Design the cross member at the outer end of a half frame. Datum: middle of its inner face, lower edge; y outward, z up.

- The side aprons' inner faces are at x = ±458, with 14 mm deep rebates for your ends. They are 100 mm high.
- A bearer 40 mm high lies below and reaches y = 14. It must not be seen from outside.
- Two leaf supports, 25 mm wide, slide through at x = ±210. Their floor lies 40 mm below the upper edge at the outer face and falls inward at 1.5°. They want 0.5 mm of play each side. A loaded leaf presses 605 N on one floor.
- Button tongues, 30 wide and 8 thick, enter at x = ±80 with their upper faces at z = 90.
- Corner blocks are screwed on at x = −443, z = 60 and x = 443, z = 80.
- The hanging leaf's inner face is at y = 37.

We need 120 a year, for heated rooms.

The rail shows whenever a leaf is up, so it is walnut, 944 × 100 × 22 mm: 916 mm between the aprons plus 14 mm into each rebate.

The lower 40 mm is rebated 14 mm from inside. The bearer tucks in there, and an 8 mm lip hides it.

Two notches 26 mm wide pass the supports. Their floors slope 1.5°, from 40 mm deep outside to 40.6 inside. Under each notch the inner 14 mm of the wood stands directly on the bearer, and the outer 8 mm runs down into the lip. A drawn-out support presses hardest near the outer face, over the lip, so the lip is glued to the bearer's edge. If 25 × 40 mm of that glue carried all 605 N, it would see 0.6 MPa, which it can bear. The load thus goes down into the bearer rather than bending the rail. Over the 25 × 22 mm of the notch's floor it is 1.1 MPa on average.

The notches are cut with the rail standing on edge. The rebate and the two button slots are then routed from the inner face. The slots are 50 × 10 mm and 11 deep, with round ends from the cutter. Their upper sides are at z = 90, where the tongues pull.

The part in OpenSCAD (millimetres):

```openscad
// End rail. Origin: middle of the inner face, lower edge.

$fn = 96;

FRAME_X = 480;
FRAME_Y = 330;
APRON_H = 100;
APRON_T = 22;
LAP = 8;
RAIL_L = 2 * (FRAME_X - LAP);
REBATE = APRON_T - LAP;
INNER_X = FRAME_X - APRON_T;
INNER_Y = FRAME_Y - APRON_T;
BEARER_T = 40;
BLOCK_W = 30;
BLOCK_SCREW_Z = [20, 40];
SUPPORT_X = 210;
SUPPORT_W = 25;
SUPPORT_PLAY = 0.5;
SUPPORT_ANGLE = 1.5;
SUPPORT_SLOPE = tan(SUPPORT_ANGLE);
NOTCH_W = SUPPORT_W + 2 * SUPPORT_PLAY;
NOTCH_H = 40;
BUTTON_T = 18;
TONGUE_T = 8;
SLOT_L = 50;
SLOT_W = 10;
SLOT_DEPTH = 11;
SLOT_DROP = BUTTON_T - TONGUE_T + SLOT_W / 2;
RAIL_BUTTON_X = 80;
BLOCK_SCREW = [4, 45];
PILOT = [[3, 2.1], [4, 2.8], [5, 3.5], [10, 7]];
RAIL_SCREW_AT = [
    for (i = [0, 1])
        [(2 * i - 1) * (INNER_X - BLOCK_W / 2), BEARER_T + BLOCK_SCREW_Z[i]]
];
EPS = 0.01;

// A pilot hole ends 1 beyond the tip of a screw that has passed through so much.
function pilot_depth(screw, through) = screw[1] - through + 1;

// The floor that a leaf support climbs, below the top.
function notch_depth(y) = NOTCH_H + (FRAME_Y - y) * SUPPORT_SLOPE;

// The room for a leaf support, from so far out from the split. Origin: middle of its upper inner edge.
module notch(start, length) {
    rotate([90, 0, 90])
        linear_extrude(height = NOTCH_W, center = true)
            polygon([
                [-EPS, EPS],
                [-EPS, -notch_depth(start - EPS)],
                [length + EPS, -notch_depth(start + length + EPS)],
                [length + EPS, EPS]
            ]);
}

// A slot for a button, into the inner face. Origin: its middle, on that face.
module slot() {
    translate([0, -EPS, 0])
        rotate([-90, 0, 0])
            linear_extrude(height = SLOT_DEPTH + EPS)
                hull()
                    for (side = [-1, 1])
                        translate([side * (SLOT_L - SLOT_W) / 2, 0])
                            circle(d = SLOT_W);
}

module pilot() {
    translate([0, -EPS, 0])
        rotate([-90, 0, 0])
            cylinder(d = lookup(BLOCK_SCREW[0], PILOT), h = pilot_depth(BLOCK_SCREW, BLOCK_W) + EPS);
}

module rail() {
    difference() {
        translate([-RAIL_L / 2, 0, 0])
            cube([RAIL_L, APRON_T, APRON_H]);

        translate([-RAIL_L / 2 - EPS, -EPS, -EPS])
            cube([RAIL_L + 2 * EPS, REBATE + EPS, BEARER_T + EPS]);

        for (x = [-SUPPORT_X, SUPPORT_X])
            translate([x, 0, APRON_H])
                notch(INNER_Y, APRON_T);

        for (x = [-RAIL_BUTTON_X, RAIL_BUTTON_X])
            translate([x, 0, APRON_H - SLOT_DROP])
                slot();

        for (at = RAIL_SCREW_AT)
            translate([at[0], 0, at[1]])
                pilot();
    }
}

rail();
```
